- Two thumb paddles, one at each side of a steering head, must turn as one and move a sensor. This part joins them.
- Datum: the middle of the head, along the shaft's axis.
- Paddles: plastic, with bosses 12.6 mm in diameter that start 46 mm from the middle on each side. Their holes may run to 80 mm.
- Sensor ring: bore 10.05 mm, glued on, from 23 to 35 mm on one side.
- The head's walls, about 45 mm from the middle, have running holes of 10.4 mm.
- Motion: ±25°, returned by the sensor's own spring. Allow 1 N m from a thumb.
- Handled all day, with damp hands.
- 300 a year.

The sensor ring's 10.05 mm bore sets the middle at 10 mm, which also runs in the head's holes with 0.2 mm all round. I turn the shaft from 304 stainless, because its ends sit beside wet hands and a coating would wear in the running holes.

The ends step down to 8 mm. That leaves a 2.3 mm wall in the paddles' 12.6 mm bosses, where a straight 10 mm shaft would leave 1.3. The shoulders stand 46 mm from the middle, so each paddle is pressed on until it stops and both sit clear of the head without measuring.

Each 8 mm end is 29.5 mm long, which makes 151 mm in all and keeps the tips short of the holes' ends. The tips have 0.5 mm chamfers to start the press fit. At 1 N m, shear is about 11 MPa where the knurl's grooves leave 7.7 mm of steel, so the grip in the plastic is what needs testing. On a smooth end, 1 N m pulls with 250 N round the shaft, and only friction holds it, which fades as the plastic creeps, so a paddle can slip. Each end therefore has a straight knurl 20 mm long, whose 42 ridges are rolled up to 8.3 mm and bite 0.2 mm deep into a paddle hole of 7.9 mm. The same 1 N m then shears the plastic between the ridges with about 0.5 MPa, and 2.15 mm of the boss's wall stays behind them. The tip is smooth for 4 mm ahead of the knurl, so that the two paddles can be lined up with each other before the ridges bite.

The part in CadQuery (millimetres):

```python
"""Throttle shaft."""

import math
import cadquery as cq

EDGE = 0.5
THROTTLE_D = 10
THROTTLE_HUB = 51
PADDLE_W = 32
PADDLE_T = 2.5
PADDLE_BOSS = 5
THROTTLE_END = 8
THROTTLE_KNURL = 20  # its length on each end
KNURL_RIDGES = 42  # 0.6 apart
KNURL_RISE = 0.15  # of the ridges above the turned end, and of the grooves below it


def throttle_end():
    """From the tip to the shoulder, with a neck that the knurl fills."""
    r, half = THROTTLE_END / 2, THROTTLE_HUB + PADDLE_W - 3 * PADDLE_T
    neck, far = r - 2 * KNURL_RISE, THROTTLE_HUB + THROTTLE_KNURL
    return [(r - EDGE, half), (r, half - EDGE), (r, far), (neck, far), (neck, THROTTLE_HUB), (r, THROTTLE_HUB),
            (r, THROTTLE_HUB - PADDLE_BOSS), (THROTTLE_D / 2, THROTTLE_HUB - PADDLE_BOSS)]


def knurl(z):
    """Straight ridges and grooves from z up, which bite into a paddle's hole."""
    corners = []
    for k in range(2 * KNURL_RIDGES):
        r, turn = THROTTLE_END / 2 + KNURL_RISE * (-1) ** k, k * math.pi / KNURL_RIDGES
        corners.append((r * math.cos(turn), r * math.sin(turn)))
    return cq.Workplane("XY", origin=(0, 0, z)).polyline(corners).close().extrude(THROTTLE_KNURL)


end = [(0, throttle_end()[0][1]), *throttle_end()]
shaft = (
    cq.Workplane("XZ")
    .polyline([(r, -z) for r, z in end] + end[::-1])
    .close()
    .revolve(360, (0, 0, 0), (0, 1, 0))
)
for z in (-THROTTLE_HUB - THROTTLE_KNURL, THROTTLE_HUB):
    shaft = shaft.union(knurl(z))

result = shaft
```
